Grease must stay in, and grit out, where two finger wheels turn in a slot through a gripper's palm. The palm is 52 mm wide and 18 mm high; measured from the line of the finger pivots, its front face lies 15.5 mm ahead, with 9 mm corners, its sides end 14 mm behind, and the slot, 9 mm high and open at both sides, reaches 12.5 mm each way. Each side has two M2 threads, 8 mm behind the line and 6.6 mm above and below the middle, and an 8 mm bush ends flush in the middle of the front; the finger forks, 18.4 mm between prongs, swing about pivots 15 mm off centre with their roots 28 mm out, and 250 palms are built a year.

Both mouths of the slot can be shut by one band that runs round the front of the palm. It is a U, 2 mm thick, and slides on from the front.

The forks limit its size. It is 18 mm high, so it passes between their prongs and still laps 4.5 mm above and below the slot. Its outer corners stay within 20 mm of the pivots, well inside the forks' roots. At the back it ends level with the palm's sides, 1.5 mm past the slot.

Such a thin, curved band would be slow to mill, and 250 a year don't pay for a mould, so it is printed in PA12 powder. Four M2 cap screws hold it from the sides, and an 8.4 mm hole leaves the bush's end free.

The model, in FreeCAD:

```python
"""Palm cover. Shuts both mouths of the wheels' slot, and keeps the grease in and grit out.
The line of the finger pivots lies at y = -96, and the palm's front faces -y; z = 0 is the middle of its height."""

import FreeCAD as App
import Part
from FreeCAD import Vector

PALM_BACK = -78
FINGER_Y = -96
WORM_ROOM = 12.5
PALM_X = 26
PALM_H = 18
PALM_COVER_T = 2
PALM_FRONT = FINGER_Y - WORM_ROOM - 3
SCREW_HOLE = 2.4


def palm_block(more=0):
    x, front = PALM_X + more, PALM_FRONT - more
    block = Part.makeBox(2 * x, PALM_BACK - 4 - front, PALM_H, Vector(-x, front, -PALM_H / 2))
    corners = [e for e in block.Edges
               if abs(e.CenterOfMass.y - front) < 1e-4 and abs(e.CenterOfMass.z) < 1e-4]
    return block.makeFillet(9 + more, corners)


cover = palm_block(PALM_COVER_T).cut(palm_block())
holes = [Part.makeCylinder(8.4 / 2, PALM_COVER_T, Vector(0, PALM_FRONT - PALM_COVER_T, 0), Vector(0, 1, 0))]
for side in (1, -1):
    for z in (-6.6, 6.6):
        seat = Vector(side * (PALM_X + PALM_COVER_T), FINGER_Y + 8, z)
        holes.append(Part.makeCylinder(SCREW_HOLE / 2, PALM_COVER_T, seat, Vector(-side, 0, 0)))
cover = cover.cut(holes)

result = cover.removeSplitter()
Part.show(result)
```
